This part holds markers and an eraser below a glass writing board. It pushes up onto the board's lower edge by way of a rubber liner.

Datum: the glass's lower edge for height, its writing face for depth.

- Liner: 11 mm wide, from 2 mm in front of the face to 9 mm behind it. Its underside is 1 mm below the edge, and its two lower corners are rounded to 1 mm. It rises 10.5 mm in front and 19.5 mm behind. It needs support on both sides and 0.1 mm per side for glue.
- The board's mounts begin 24 mm above the edge; stay below them.
- The wall is 27.7 mm behind the face. Nothing may project more than 57 mm in front of it.
- Inside: at least 35 mm deep and 550 mm long.
- Loads: 5 N of contents, and a hand pressing 20 N on the front edge.
- Markers must not roll off.
- Wiped with water and alcohol; touched all day.
- 20,000 a year.

The same section serves along the whole length, and it has three upright walls on one floor. That is an extrusion: 6063-T6, sawn to 620 mm and anodised against cleaners and wear.

The channel is 11.2 mm wide, the liner plus its glue. Its front wall rises to 11 mm and its rear wall to 20 mm, each 0.5 mm past the rubber and well below the mounts.

The shelf gives 39 mm of flat floor. Its lip stands 11 mm above the floor and leans out by 22°, which stops markers and ends 49 mm in front of the face.

Walls are 1.2 mm. A 20 N press acts 46 mm from the channel. Spread over 100 mm of length, it gives 20 × 46/(100 × 1.2²/6) = 38 MPa, far below yield.

The lip's two corners are milled to R4, since hands pass them. The ends stay open, so dust wipes straight out. A hand wiping there meets the sawn edges, which could cut it if they were left sharp: these and the edges of the milled corners are broken by 0.3 mm before anodising.

The model, in OpenSCAD:

```openscad
// Tray.

$fn = 96;

GLASS_T = 4;
STEEL_T = 0.5;
PANEL_T = GLASS_T + STEEL_T; // paint and adhesive, 0.1 in all, have no thickness here
TRAY_L = 620;
TRAY_WALL = 1.2;
BACK_H = 11;
SHELF = 44;
LIP_TOP = 10;
LIP_LEAN = 22;
LIP_CORNER = 4;
BEND_R = 1; // inside radii of the profile
ROOT_R = 0.4;
EDGE = 0.3; // break on the sawn ends and the milled corners, for the hands that wipe there
REAR_H = 20; // the wall behind the panel
LINER_T = 1;
LINER_FRONT = 2;
LINER_GLUE = 0.1; // glue line on each wall of the channel
FIN_GAP = 3.5;
LINER_BACK = PANEL_T + FIN_GAP + LINER_T;
SLOT_FRONT = -LINER_FRONT - LINER_GLUE; // channel round the panel's edge
SLOT_BACK = LINER_BACK + LINER_GLUE;

half = TRAY_WALL / 2;

// points on an arc, clockwise where "to" is less than "from"
function arc(centre, r, from, to) =
    let (steps = ceil(abs(to - from) * $fn / 360))
    [for (i = [0 : steps])
        let (a = from + (to - from) * i / steps)
        centre + r * [cos(a), sin(a)]];

// One wall runs from the lip along the shelf and up behind the panel; the upright closes the channel.
// The outline is in y and z, and lies "inset" inside the tray's skin.
function outline(inset) =
    let (
        floor_z = -LINER_T - half,
        top = BACK_H - half,
        tip = LIP_TOP - half,
        upright = SLOT_FRONT - half,
        rear = SLOT_BACK + half,
        reach = SHELF + (tip - floor_z) * tan(LIP_LEAN),
        bend = BEND_R + half,
        setback = bend * tan((90 - LIP_LEAN) / 2), // from the lip's corner to the ends of its bend
        lip_bend = [-SHELF + setback, floor_z + bend],
        rear_bend = [rear - bend, floor_z + bend],
        root = half + ROOT_R, // from the middle of the upright to the centres of its fillets
        root_z = -LINER_T + ROOT_R,
        round_r = half - inset,
        outer_r = BEND_R + TRAY_WALL - inset,
        inner_r = BEND_R + inset,
        root_r = ROOT_R + inset
    )
    concat(
        arc([-reach, tip], round_r, LIP_LEAN, 180 + LIP_LEAN),
        arc(lip_bend, outer_r, 180 + LIP_LEAN, 270),
        arc(rear_bend, outer_r, 270, 360),
        arc([rear, REAR_H - half], round_r, 0, 180),
        arc(rear_bend, inner_r, 360, 270),
        arc([upright + root, root_z], root_r, 270, 180),
        arc([upright, top], round_r, 0, 180),
        arc([upright - root, root_z], root_r, 360, 270),
        arc(lip_bend, inner_r, 270, 180 + LIP_LEAN)
    );

// the sawn ends are broken all round
module tray_body() {
    stations = [ // x and inset
        [-TRAY_L / 2, EDGE],
        [-TRAY_L / 2 + EDGE, 0],
        [TRAY_L / 2 - EDGE, 0],
        [TRAY_L / 2, EDGE],
    ];
    n = len(outline(0));
    last = len(stations) - 1;

    polyhedron(
        points = [for (s = stations) for (p = outline(s[1])) [s[0], p[0], p[1]]],
        faces = concat(
            [[for (i = [0 : n - 1]) i]],
            [for (k = [0 : last - 1]) for (i = [0 : n - 1])
                let (j = (i + 1) % n, a = k * n, b = a + n)
                each [[a + i, b + i, b + j], [a + i, b + j, a + j]]],
            [[for (i = [n - 1 : -1 : 0]) last * n + i]]
        )
    );
}

// the lip's two corners are rounded square to the lip, by a cutter whose bevels break their edges
module corner() {
    radius = LIP_CORNER + 0.02; // a hair over, so that the cut crosses the end and the tip and doesn't graze them
    drop = LIP_CORNER - half; // along the lip, from the middle of its round tip to the corner's centre
    centre = [
        TRAY_L / 2 - LIP_CORNER,
        drop * sin(LIP_LEAN) - SHELF - (LIP_TOP + LINER_T) * tan(LIP_LEAN),
        LIP_TOP - half - drop * cos(LIP_LEAN),
    ];
    land = half - EDGE; // half of the wall's thickness between the bevels
    bevel = radius + land - TRAY_WALL; // the bevels run on until they are clear of the wall
    outside = 2 * LIP_CORNER;

    translate(centre)
        rotate([90 + LIP_LEAN, 0, 0])
            rotate_extrude(angle = 90)
                polygon([
                    [radius, -land],
                    [radius, land],
                    [bevel, TRAY_WALL],
                    [outside, TRAY_WALL],
                    [outside, -TRAY_WALL],
                    [bevel, -TRAY_WALL],
                ]);
}

difference() {
    tray_body();
    corner();
    mirror([1, 0, 0]) corner();
}
```
